Four plastic shells on an underwater vehicle need a filling that keeps it afloat.

- Lift: at least 3.5 N per block in fresh water, down to 45 m (0.45 MPa).
- Cavity: 72 mm wide, 116 mm long, 70 mm high, open below. One upper end is cut off at 45 degrees, 36.8 mm along each side.
- The block goes in from below and is then shut in by a flat deck.
- Four screw heads, 5.7 mm across and 1.7 mm high, stand on that deck. They lie on a 19 mm square turned by 45 degrees, centred 24 mm from the cavity's mid-length, away from the cut-off end, and 13 mm off its middle plane.
- Two shells are mirror images of the other two.
- 100 blocks a year.

Rigid closed-cell foam of 160 kg/m³ keeps its volume under 0.45 MPa, where soft foam would shrink and lose lift. The block holds about 0.5 litres, so it lifts 0.5 x 0.84 x 9.81 = 4.1 N.

It is one flat profile, 71 mm thick, so a router cuts it from a slab without turning it over. The profile stays 0.5 mm inside the cavity's walls and roof, and its outer corners have 2 mm radii.

A shallow notch, 4 mm deep, clears the screw heads. It runs across the whole width, which costs little foam and keeps the block the same from either side. One block therefore fits both hands of shell. It needs no fastening, since shell and deck enclose it.

The model, in build123d:

```python
"""Foam block. Lies on its side; the notch clears the screw heads on the deck"""

import math
from build123d import *

DECK_HALF = 272
FAIRING_W, FAIRING_L, FAIRING_H, BEVEL = 80, 120, 72, 38
FAIRING_WALL, FAIRING_BACK, FOAM_PLAY = 2, 6, 0.5
FAIRING_Y = DECK_HALF - FAIRING_L / 2
FOAM_W = FAIRING_W - FAIRING_WALL - FAIRING_BACK - 2 * FOAM_PLAY
DRIVE_X = 86
DRIVE_Y = 164
DRIVE_ANGLE = 45
HANGER_REACH = 34
HANGER_AT = Vector(DRIVE_X, DRIVE_Y) + Vector(polar(HANGER_REACH, DRIVE_ANGLE))


def corner(a, b, c, r):
    """Start, middle and end of the arc that rounds the corner b."""
    u, v = (a - b).normalized(), (c - b).normalized()
    half = math.radians(u.get_angle(v)) / 2
    return b + u * (r / math.tan(half)), b + (u + v).normalized() * (r / math.sin(half) - r), b + v * (r / math.tan(half))


def outline(points):
    """A face through corners (x, y, radius)."""
    spots = [Vector(x, y) for x, y, _ in points]
    bends = [corner(spots[k - 1], p, spots[(k + 1) % len(spots)], points[k][2]) for k, p in enumerate(spots)]
    with BuildSketch() as face:
        with BuildLine():
            for k, (start, middle, end) in enumerate(bends):
                if (start - bends[k - 1][2]).length > 1e-6:
                    Line(bends[k - 1][2], start)
                if points[k][2]:
                    ThreePointArc(start, middle, end)
        make_face()
    flat = face.sketch.face()
    return flat if flat.normal_at().Z > 0 else -flat


def float_profile(inset):
    """The float's side view as y and z, the bevel toward -y."""
    y, z, slant = FAIRING_L / 2 - inset, FAIRING_H - inset, BEVEL - inset * (2 - math.sqrt(2))
    return [(-y, 0), (y, 0), (y, z), (slant - y, z), (-y, z - slant)]


notch, profile = FAIRING_Y - HANGER_AT.Y, [(y, z, 2) for y, z in float_profile(FAIRING_WALL + FOAM_PLAY)]
with BuildPart() as foam:
    with BuildSketch():
        add(outline(profile[:1] + [(notch - 30, 0, 2), (notch - 20, 4, 12), (notch + 20, 4, 12), (notch + 28, 0, 2)] + profile[1:]))
    extrude(amount=FOAM_W)

result = foam.part
```
